- Joins a NEMA 17 motor to the smaller end face of a linear module, in line with its screw. The customer fits it.
- Datum: the screw's axis and the module's end face.
- Module: 22 H7 pilot bore, 3 deep; four M3 threads, 6 deep, on a 29 circle at 45 degrees. The face is about 38 wide, from 13 below the axis to 14 above.
- The screw ends 20 inside the face.
- The module is bolted down on its underside, 13.5 below the axis.
- Motor: 42 square, M3 threads on a 31 square, 22 pilot about 2 high, shaft 5 x 24. The shaft must not touch the screw.
- A coupling 19 across passes through the middle.
- Load: 0.4 N m and the motor's weight.
- Indoor use. Looks matter a little, as it is visible.
- 3,000 a year.

The motor's holes lie partly beyond the module's face, so the two screw patterns need a plate between them, with each set of heads sunk out of the other part's way. It is milled from 6061 flat bar in two set-ups and anodised black.

The plate is 42 square and 8.5 thick. The shaft then ends 4.5 short of the screw (20 + 8.5 - 24). Holes on the 29 circle are counterbored 3.3 from the motor's side, so the heads lie below its face. The motor's holes are counterbored 6 from the other side, leaving 2.5 under the head for short M3 x 6 screws. These go in before the plate is fitted, because the module's edge overlaps their heads slightly.

A 22 spigot, 2.5 high, centres the plate in the module, and a 22 recess, 2.5 deep, centres the motor. A 20 bore lets the coupling through.

Like the motor, the plate reaches 7.5 below the module's underside (21 - 13.5), so the machine's bed must end before the module's end face. The lower two motor screws lie 2 below the underside (15.5 - 13.5). Either the bed leaves room for the key there, or the motor is fitted before the module is bolted down.

The model, in build123d:

```python
"""Motor adaptor. The motor's face is z = 0 and the module's end face z = 8.5; the spigot goes into the module."""

from build123d import *

PILOT_D = 22
COUPLING_BORE = 20
MOTOR_PCD = 29
ADAPTOR_W = 42
ADAPTOR_T = 8.5
ADAPTOR_CORNER = 4
ADAPTOR_SPIGOT = 2.5
NEMA_SQUARE, NEMA_RECESS = 31, 2.5  # NEMA 17, with the 22 pilot
CBORE_D, ADAPTOR_CBORE, NEMA_CBORE = 5.8, 3.3, 6  # the motor's M3 x 6 are dropped in before the adaptor goes on
CLEAR = {2: 2.4, 2.5: 2.9, 3: 3.4}
UP, DOWN = (Align.CENTER, Align.CENTER, Align.MIN), (Align.CENTER, Align.CENTER, Align.MAX)

with BuildPart() as adaptor:
    with BuildSketch():
        RectangleRounded(ADAPTOR_W, ADAPTOR_W, ADAPTOR_CORNER)
    extrude(amount=ADAPTOR_T)
    with Locations((0, 0, ADAPTOR_T)):
        Cylinder(PILOT_D / 2, ADAPTOR_SPIGOT, align=UP)
        with GridLocations(NEMA_SQUARE, NEMA_SQUARE, 2, 2):
            CounterBoreHole(CLEAR[3] / 2, CBORE_D / 2, NEMA_CBORE)
    Hole(COUPLING_BORE / 2)
    with Locations(Rot(180, 0, 0)):
        Cylinder(PILOT_D / 2, NEMA_RECESS, align=DOWN, mode=Mode.SUBTRACT)
        with PolarLocations(MOTOR_PCD / 2, 4, 45):
            CounterBoreHole(CLEAR[3] / 2, CBORE_D / 2, ADAPTOR_CBORE)

result = adaptor.part
```
